- Closes the rear half of an indoor equipment cabinet: its back and the rear half of both sides. 100 a year.
- Datum: cabinet centre, z = 0 at the underside of the floor plate; x to the right, y to the rear.
- Floor plate (z = 0 to 5) and top plate (z = 643 to 648) are 856 wide, end at y = 498 and have corners of radius 20. The wall fits round both and is joined to them for good.
- The front half of the wall meets it at y = 0 on both sides, 860 apart outside.
- An inner partition at x = 0 parts electrics (x below 0) from biological samples. The electrics need air in low and out high; the sample side stays shut.
- An M16 cable gland passes the left side at y = 140, z = 470.
- No finger may enter. Surfaces are wiped with disinfectant.

The wall encloses and stiffens, but carries no machine load, so 2 mm DC01 sheet is enough. It is laser-cut flat, deburred on both faces and rolled at two corners to 22 mm outside radius, which fits the plates' 20 mm corners. Its U shape slides on from behind and ends at y = 0. The height is 648 mm, flush with both plates.

Air passes through 24 upright slots in two rows of twelve, centred 110 and 510 mm above the foot. Each slot is 6 x 60 mm, too narrow for a finger. Together they open about 24 × 352 = 8,450 mm², half low and half high. They span x = -325 to -55, so none opens into the sample side. The gland's hole is 16.2 mm. All openings are cut in the flat blank, where they cost no extra set-up. Powder coat follows welding, so that the joints are covered too.

CAD program (FreeCAD, mm):

```python
"""Rear wall."""

import FreeCAD as App
import Part
from FreeCAD import Vector

DECK_Z = 750  # floor to deck
CABINET = (860, 1000)
CORNER_R = 22
DECK_T = 12
SHEET_T = 2
FLOOR_Z = 90
ARM_LEAD_AT = (140, 560)
VENT, VENTS, VENT_PITCH, VENT_X, VENT_ZS = (6, 60), 12, 24, -190, (200, 600)  # in the rear wall, behind the electrics only
GLAND_M = 16


def rounded_box(length, width, height, radius):
    """A box centred on the z axis, its upright edges rounded."""
    box = Part.makeBox(length, width, height, Vector(-length / 2, -width / 2, 0))
    upright = [e for e in box.Edges if e.BoundBox.ZLength > height / 2]
    return box.makeFillet(radius, upright)


def wall_body(side):
    """The front (-1) or rear (1) half of the wall round the frame."""
    height = DECK_Z - DECK_T - FLOOR_Z
    outer = rounded_box(CABINET[0], CABINET[1], height, CORNER_R)
    inner = rounded_box(CABINET[0] - 2 * SHEET_T, CABINET[1] - 2 * SHEET_T, height, CORNER_R - SHEET_T)
    other_half = Part.makeBox(CABINET[1], CABINET[1], height,
                              Vector(-CABINET[1] / 2, -(1 + side) * CABINET[1] / 2, 0))
    return outer.cut(inner).cut(other_half)


def vent_places():
    return [(VENT_X + (k - (VENTS - 1) / 2) * VENT_PITCH, z - FLOOR_Z) for k in range(VENTS) for z in VENT_ZS]


def vent_slot(x, z):
    """An upright slot through the rear sheet, centred on x, z."""
    y = CABINET[1] / 2
    r = VENT[0] / 2
    top = z + VENT[1] / 2 - r
    bottom = z - VENT[1] / 2 + r
    outline = Part.Wire([
        Part.Arc(Vector(x + r, y, top), Vector(x, y, top + r), Vector(x - r, y, top)).toShape(),
        Part.LineSegment(Vector(x - r, y, top), Vector(x - r, y, bottom)).toShape(),
        Part.Arc(Vector(x - r, y, bottom), Vector(x, y, bottom - r), Vector(x + r, y, bottom)).toShape(),
        Part.LineSegment(Vector(x + r, y, bottom), Vector(x + r, y, top)).toShape(),
    ])
    return Part.Face(outline).extrude(Vector(0, -SHEET_T, 0))


wall = wall_body(1)
wall = wall.cut(Part.makeCompound([vent_slot(x, z) for x, z in vent_places()]))
gland_hole = Part.makeCylinder(GLAND_M / 2 + 0.1, SHEET_T,
                               Vector(-CABINET[0] / 2, ARM_LEAD_AT[0], ARM_LEAD_AT[1] - FLOOR_Z),
                               Vector(1, 0, 0))
wall = wall.cut(gland_hole)

result = wall
Part.show(result)
```
